When its catch lets go, a drive tray's handle must spring out for the finger to grasp. Once swung to 55 degrees, it must stay there against a stop. Please design the spring for it.

The datum is the hinge pin's axis. The pin is 1.97 in diameter, and the handle's two ears leave 4.5 mm free along it. With the handle shut, its flat back is 4.5 in front of the axis and a fixed wall is 3.2 behind. Both faces are free from 2.8 to 6 mm below the axis. The handle weighs about 7 g with its centre 25 mm from the pin. Aim for roughly 20 Nmm when shut. Dry air, 5,000 openings, 20,000 springs a year.

A torsion spring round the pin uses room that is already there. It's of 0.55 spring steel wire at 3.6 mean diameter when shut, which leaves over 0.5 all round the pin. With 6.4 turns at 0.57 pitch it's 4.2 long, so it fits between the ears with its coils just apart.

The rate is 206,000 × 0.55⁴ / (64 × 3.6 × 6.4) = 13 Nmm per radian. Opening by 55 degrees therefore costs 12 Nmm. If the spring is wound to give 22 Nmm shut, 10 remain on the stop, against under 2 Nmm from the handle's weight. Fewer turns would lose more on the way. Bending stress at 22 Nmm is about 1,350 MPa, which calls for high-tensile wire and stress relief.

The legs are straight. The front one, 4.9 long, rests on the handle's back 3 mm below the axis, and the rear one, 6.1 long, on the wall.

The program draws the spring's free shape, to which it's coiled. Made as it sits with the handle shut, it would give practically none of the 22 Nmm. That torque takes 22 / 12.8 = 1.72 radians of winding, so the free spring has its front leg 99 degrees further round in the handle's opening direction, and 6.1 turns at 3.76 mean diameter, which wind up to the 6.4 at 3.6. Its free pitch is 0.6, for the same 4.2 length. Coiled at 0.57, it would wind up to a pitch of 6.1 × 0.57 / 6.4 = 0.54, less than the wire's 0.55, and the coils would rub.

CAD program (FreeCAD, mm):

```python
"""Lever spring, in its free shape, before the shut handle winds it up."""

from math import cos, radians, sin

import FreeCAD as App
import Part
from FreeCAD import Vector

FACE_X = 1.3
FACE_T = 1.5
PIVOT_X = 7.3
FRONT = FACE_X - PIVOT_X
BACK = FRONT + FACE_T
BUTTRESS = 3.2
WIRE = 0.55
COIL_R = 1.8
COIL_PITCH = 0.57
COIL_TURNS = 6
FRONT_LEG, REAR_LEG = 35, 12  # degrees from straight down; these and the coil's sizes are with the handle shut
COIL_ANGLE = 360 * COIL_TURNS + 180 - FRONT_LEG - REAR_LEG
COIL_H = COIL_PITCH * COIL_ANGLE / 360
LEG_LENGTHS = [(reach - (COIL_R + WIRE / 2) * cos(radians(a))) / sin(radians(a))
               for reach, a in ((-BACK, FRONT_LEG), (BUTTRESS + 0.1, REAR_LEG))]

# Free shape, of the same wire length and height
WINDING = 99  # degrees, from free to shut
FREE_ANGLE = COIL_ANGLE - WINDING
FREE_R = COIL_R * COIL_ANGLE / FREE_ANGLE
FREE_PITCH = 360 * COIL_H / FREE_ANGLE


def turned(point, angle):
    x, y = point
    a = radians(angle)
    return x * cos(a) - y * sin(a), x * sin(a) + y * cos(a)


REAR_TIP = Vector(*turned((FREE_R, -LEG_LENGTHS[1]), REAR_LEG), 0)
FRONT_TIP = Vector(*turned((-FREE_R, -LEG_LENGTHS[0]), -FRONT_LEG - WINDING), COIL_H)

coil = Part.makeHelix(FREE_PITCH, COIL_H, FREE_R)
coil.rotate(Vector(0, 0, 0), Vector(0, 0, 1), REAR_LEG)
path = coil.Edges[0]
start = path.valueAt(path.FirstParameter)
end = path.valueAt(path.LastParameter)

profile = Part.Wire(Part.makeCircle(WIRE / 2, start, path.tangentAt(path.FirstParameter)))
coil_body = coil.makePipeShell([profile], True, True)
rear_end, coil_side, front_end = sorted(coil_body.Faces, key=lambda face: face.CenterOfMass.z)

# The level legs grow from the climbing coil's end faces, so that they meet it without gap or overlap
faces = [coil_side]
for end_face, leg in ((rear_end, REAR_TIP - start), (front_end, FRONT_TIP - end)):
    faces += end_face.OuterWire.extrude(leg).Faces
    faces.append(end_face.translated(leg))

shell = Part.makeShell(faces)
shell.sewShape()
result = Part.Solid(shell)
Part.show(result)
```
